An operator opens a window in a cabinet's control door to reach the 19-inch rack behind it, and dust must not get past the rack into the cabinet meanwhile (IP54). The door has an opening of 456 x 268 mm; measured from its centre and from the door's inner face, the shut door faces the rack's two upright ears, 213.8 to 241.3 mm to each side and 15.5 mm behind, and its two cross rails, 122.9 to 147.9 mm above and below and 18 mm behind. Each ear has an open through hole of 4 mm at mid height, 223.8 mm from the centre. The rack's front plates fill 427 x 262 mm, but for open upright slits of 0.4 mm between them and wider ones next to the ears, and must stay free; the door swings on a hinge, and 30 seals are needed a year.

The gap to be closed is 15.5 mm at the sides and 18 mm at top and bottom. Soft foam can bridge that 2.5 mm step; a firm gasket would seal on the ears and stand off the rails. At 24 mm thick it is squeezed by 8.5 / 24 = 35 % on the ears and by 6 / 24 = 25 % on the rails.

It is one closed frame, knife-cut from sheet and glued to the door, so no corner has a joint that could open. The inside matches the door's opening, 456 x 268 mm, and hides nothing that the door leaves in view. It also stays 3 mm clear of the front plates above and below.

The frame is 14 mm wide, which makes the outside 484 x 296 mm. That fills the land on the rails to its edge and overhangs the ears by only 0.7 mm.

The frame does not cover the 4 mm hole in each ear, whose edge lies 2.2 mm inside it. With the window open, dust can pass there into the cabinet, and IP54 is missed. Foam over the hole would stand in the door's opening, with nothing behind it to squeeze it. Nothing is fixed in these holes, so the designer of the rack's sides is asked to leave both out.

Closed ears alone do not reach IP54, for dust also passes through the slits between the front plates and next to the ears. The designer of the front plates is asked to make each plate 1 mm narrower, 0.5 mm at each upright edge, which widens the slits between them from 0.4 to 1.4 mm. Each of these slits takes a soft foam strip 2 mm thick, glued down the edge of one plate and squeezed by 0.6 / 2 = 30 % against the next. Next to the ears, whose bend curves away from the plate, the gap is 1.4 mm at the plate's back and wider in front, so the strip there is 3 mm thick.

Both changes belong to the rack, and the frame suits them as it is. Without either of them IP54 is missed.

CAD program (CadQuery, mm):

```python
"""Rack seal."""

import cadquery as cq

DOOR_OPENING, RACK_SEAL_W, RACK_SEAL_T = (456, 268), 14, 24  # the shut door squeezes the seal to 15.5 on the rack's ears and to 18 on its rails


def plate(wide, high, t, corner=3):
    return (
        cq.Workplane("XY")
        .box(wide, high, t, centered=(True, True, False))
        .edges("|Z")
        .fillet(corner)
        .translate((0, 0, -t))
    )


seal = plate(DOOR_OPENING[0] + 2 * RACK_SEAL_W, DOOR_OPENING[1] + 2 * RACK_SEAL_W, RACK_SEAL_T, 8)
seal = seal.cut(plate(*DOOR_OPENING, RACK_SEAL_T, 4))

result = seal
```
